This part carries a drone's tilting camera and its servo. Datum: the tilt axis (x), y to the tail, z up.

- It hangs on a 2.5 mm plate with its rear face at y = 3.5, with holes of 5 mm at z = 21 and 3.3 mm at z = 36. The plate ends at z = 9.5, just over the knuckle.
- The camera holder's ears have a 6.5 mm radius. One, at x = -15.7 to -10.4, turns on a 4 x 6 shoulder screw, M3; the driven one, at 2.4 to 8.9, on a 4 x 8 dowel. From x = 5.4 outward the driven ear is a hexagon socket for the servo, which the dowel must not enter.
- The servo, 29 x 13, drives from +x, with its ears seated at x = 27.5. Its case spans z = -7.5 to 21.5; its screws are at z = -10 and 24.
- A trigger module, 17 x 26 x 6, rides behind the servo, outboard of the camera's side at x = 36.
- A 1.5 mm lid closes the box at x = 45.5. Its two screws, at y = 13, z = 22 and y = 26, z = -14, are thread-forming ones of 2.2 mm, like the servo's.
- With the camera level, its holder presses up at z = -6.5, y = -12 to -8.

Landing: 60 N down, 19 mm behind the axis. Servo: 0.6 N m. Dry, up to 40 °C; 100 a year.

Hanger joint, two bearings, servo seat and module housing all have to line up, so I make them one piece. At 100 a year that means printing, in solid PETG. It is printed lying on its front, so the layers run along the tongue and the crossbar and bending does not peel them apart.

The tongue is 20 x 5.5 mm. The landing bends it with 60 N x 12.8 mm; at the hole for the threaded insert that gives about 9.5 MPa. The weakest section is the tongue's foot, just over the knuckle, where it is only 3.8 mm thick: 60 N x 13.6 mm gives about 17 MPa there over the full width, and 28 MPa if only the 12 mm that stand on the solid knuckle bear. Printed PETG stands about 40 MPa along its layers, so the tongue holds. A 4.7 mm peg in the plate's lower hole stops it from turning, so one screw is enough.

The dowel sits in a hole reamed to 3.97 mm, which grips it, and the shoulder screw has an insert of its own. The camera's weight thus stays off the servo's shaft. The knuckle's flat underside is the rest for the level camera.

The servo seats on a 4 mm floor that holds its screws. Walls of 1.6 mm enclose it and the module, in one box open to the side for fitting. Its top has two gaps for their leads: 13.6 x 9.5 mm over the servo, and 11.4 x 6.5 mm over the module.

The model, in build123d:

```python
"""Yoke."""

from functools import cache
from build123d import *

M3_CLEAR = 3.3
INSERT_D, INSERT_L = 4, 4  # M3 heat-set insert
TAP_PILOT = 1.8
HANGER_T = 2.5
HANGER_FACE = -42  # front face of the hanging plate
HANGER_HOLES = ((5, 176), (M3_CLEAR, 164), (5, 149))  # diameter, height: lightening, screw, peg
TILT_Y = -43
TILT_Z = 128
KNUCKLE_W, KNUCKLE_R, YOKE_FRONT, YOKE_TOP, TONGUE_T, TONGUE_TOP = 20, 6.5, -12, 9, 5.5, 42
DRIVE_X = 2.4
DRIVE_BEARING = 3
EAR_GAP = 0.4
TRUNNION_L = 8
TRUNNION_HOLE = 3.97
SERVO_X = 29.5  # underside of the servo's ears
SERVO_L = 29
SERVO_W = 13
SERVO_AXIS = 7.5
SERVO_EAR_T = 2
SERVO_HOLES = 34
BOX_X = (23.5, 36, 45.5)
BOX_Y = (YOKE_FRONT, 8.4, 30)
BOX_H = (-18, -14.5, 26, 28.5)
BOX_WALL = 1.6
BOX_CORNER, LID_BOSS, LID_SCREWS = 1, 6, ((13, 22), (26, -14))
LOW = (Align.CENTER, Align.CENTER, Align.MIN)
HIGH = (Align.CENTER, Align.CENTER, Align.MAX)


def facing(point, way):
    """A place whose Z points along way."""
    return Plane(origin=point, z_dir=way).location


def block(x, y, z, radius=0):
    """A box between two values on each axis, its edges rounded if asked."""
    with BuildPart() as box:
        with Locations((sum(x) / 2, sum(y) / 2, sum(z) / 2)):
            Box(abs(x[1] - x[0]), abs(y[1] - y[0]), abs(z[1] - z[0]))
        if radius:
            fillet(box.edges(), radius)
    return box.part


SERVO_MID = SERVO_L / 2 - SERVO_AXIS
SERVO_SCREWS = [SERVO_MID + s * SERVO_HOLES / 2 for s in (1, -1)]
TONGUE_Y = HANGER_FACE + HANGER_T - TILT_Y
HEX_X = DRIVE_X + DRIVE_BEARING  # floor of the driven ear's hexagon
TRUNNION_X = HEX_X - 0.2 - TRUNNION_L  # floor of the dowel's hole in the knuckle


def box_outline():
    with BuildSketch() as face:
        with Locations((BOX_Y[0], BOX_H[0])):
            RectangleRounded(BOX_Y[2] - BOX_Y[0], BOX_H[2] - BOX_H[0], BOX_CORNER, align=(Align.MIN, Align.MIN))
    return face.sketch


@cache
def make_yoke():
    """Hangs on the hanger by a peg and a screw; its origin lies on the tilt axis."""
    w, seat = BOX_WALL, SERVO_X - SERVO_EAR_T
    (_, screw_z), (peg_d, peg_z) = HANGER_HOLES[1:]
    with BuildPart() as yoke:
        with BuildSketch(Plane.YZ) as knuckle:
            with Locations((YOKE_FRONT + 2, -KNUCKLE_R)):
                Rectangle(KNUCKLE_R - YOKE_FRONT - 2, KNUCKLE_R + YOKE_TOP, align=(Align.MIN, Align.MIN))
            fillet(knuckle.vertices().group_by(Axis.Y)[0].sort_by(Axis.X)[-1], KNUCKLE_R)
            Polygon((TONGUE_Y, 5), (KNUCKLE_R, 5), (KNUCKLE_R, YOKE_TOP - 1), (TONGUE_Y + TONGUE_T, YOKE_TOP + 2), (TONGUE_Y + TONGUE_T, TONGUE_TOP), (TONGUE_Y, TONGUE_TOP), align=None)
        extrude(amount=KNUCKLE_W / 2, both=True)
        with Locations(facing((0, TONGUE_Y, peg_z - TILT_Z), (0, -1, 0))):
            Cylinder(peg_d / 2 - 0.15, HANGER_T - 0.3, align=LOW)
        add(block((DRIVE_X - EAR_GAP, KNUCKLE_W), (-KNUCKLE_R - 0.5, KNUCKLE_W), (-KNUCKLE_R, KNUCKLE_R + 0.5)), mode=Mode.SUBTRACT)  # room for the driven ear
        add(block((-KNUCKLE_W / 2, BOX_X[0]), (YOKE_FRONT, -KNUCKLE_R - 0.5), (-KNUCKLE_R, YOKE_TOP)))
        # Servo box: a deep part for the servo, a flat part beside the camera for the trigger module
        with BuildSketch(Plane.YZ.offset(BOX_X[0])) as deep:
            with Locations((BOX_Y[0], BOX_H[1])):
                RectangleRounded(BOX_Y[1] - BOX_Y[0], BOX_H[3] - BOX_H[1], BOX_CORNER, align=(Align.MIN, Align.MIN))
        extrude(amount=BOX_X[1] - BOX_X[0])
        extrude(Plane.YZ.offset(BOX_X[1]) * box_outline(), amount=BOX_X[2] - BOX_X[1])
        add(block((seat, BOX_X[2]), (w - BOX_Y[1], BOX_Y[1] - w), (BOX_H[1] + w, BOX_H[3] - w)), mode=Mode.SUBTRACT)
        add(block((BOX_X[1] + w, BOX_X[2]), (BOX_Y[0] + w, BOX_Y[2] - w), (BOX_H[0] + w, BOX_H[2] - w)), mode=Mode.SUBTRACT)
        add(block((BOX_X[0], seat), (-SERVO_W / 2 - 0.3, SERVO_W / 2 + 0.3), (-SERVO_AXIS - 0.3, SERVO_L - SERVO_AXIS + 0.3)), mode=Mode.SUBTRACT)
        with Locations(*[facing((BOX_X[2], y, z), (1, 0, 0)) for y, z in LID_SCREWS]):
            Box(LID_BOSS, LID_BOSS, BOX_X[2] - BOX_X[1] - 1, align=HIGH)
            Hole(TAP_PILOT / 2, 6.5)
        with Locations(*[facing((seat, 0, z), (1, 0, 0)) for z in SERVO_SCREWS]):
            Hole(TAP_PILOT / 2, seat - BOX_X[0])
        add(block((BOX_X[1] + 3, BOX_X[2]), (17, BOX_Y[2] - w), (BOX_H[2] - 3, BOX_H[2])), mode=Mode.SUBTRACT)  # way of the trigger's leads
        with Locations(facing((0, TONGUE_Y, screw_z - TILT_Z), (0, -1, 0))):
            Hole(INSERT_D / 2, TONGUE_T)
        with Locations(facing((-KNUCKLE_W / 2, 0, 0), (-1, 0, 0))):
            Hole(INSERT_D / 2, INSERT_L + 2)
        with Locations(facing((TRUNNION_X, 0, 0), (1, 0, 0))):
            Cylinder(TRUNNION_HOLE / 2, TRUNNION_L, align=LOW, mode=Mode.SUBTRACT)
    return yoke.part


result = make_yoke()
```
